A signal lamp has to be seen beside the winding stations of a table-top machine. This post carries it and hides its lead.

Heights are from the table's surface.

1. The post stands on the table in a foot 14 mm high, bored 25.2 mm and fitted with a clamping screw.
2. The lamp's base has a socket of 25.2 mm, 16 mm deep, with a clamping screw. Its underside should be 270 to 290 mm up.
3. The lamp is 132 mm tall and weighs 120 g.
4. A lead 4 mm thick comes up through a 20 mm hole in the table and goes on into the lamp.
5. Someone may knock the lamp's top with 50 N.
6. The post is in plain view and gets wiped with cleaner.

Sixty are made a year.

Both sockets ask for a round post of 25 mm, and the lead asks for a hollow one, so this is a length of standard tube. Stainless steel 304 stands up to cleaner without paint, which the clamping screws would chip; it is bought polished, sawn to length and deburred inside and out, so that its ends don't cut the lead.

A length of 294 mm puts the lamp's underside at 278 mm with the tube at the bottom of the lamp's socket.

The wall is 2 mm. A knock of 50 N at the lamp's top acts 396 mm above the foot, and 50 x 396/770 = 26 MPa is far below what the tube can bear. The wall is also thick enough for the screws to press on. The 21 mm inside passes the lead easily.

The part in build123d (millimetres):

```python
"""Lamp post."""

import math
from build123d import *

def outline(plane, corners):
    """A sketch through corners (a, b), or (a, b, radius) where they are rounded."""
    points, spans = [Vector(c[:2]) for c in corners], []
    for k, (p, corner) in enumerate(zip(points, corners)):
        r = corner[2] if len(corner) > 2 else 0
        a, b = (points[k - 1] - p).normalized(), (points[(k + 1) % len(points)] - p).normalized()
        half = math.radians(a.get_angle(b)) / 2
        spans.append((p + a * r / math.tan(half), p + (a + b).normalized() * (r / math.sin(half) - r), p + b * r / math.tan(half)) if r else (p, p, p))
    with BuildSketch() as sketch:
        with BuildLine():
            for before, span in zip([spans[-1], *spans], spans):
                if (span[0] - before[2]).length > 1e-6:
                    Line(before[2], span[0])
                if (span[2] - span[0]).length > 1e-6:
                    ThreePointArc(*span)
        make_face()
    return plane * sketch.sketch


POST_D = 25
POST_WALL = 2
LAMP_Z = 278


def turned(outside, inside=None):
    """A body of revolution about z; both profiles run upward."""
    inside = inside or [(0, outside[0][1]), (0, outside[-1][1])]
    revolve(outline(Plane.XZ, [*outside, *inside[::-1]]), Axis.Z)


length = LAMP_Z + 16

with BuildPart() as p:
    turned(*([(r, 0), (r, length)] for r in (POST_D / 2, POST_D / 2 - POST_WALL)))

result = p.part
```
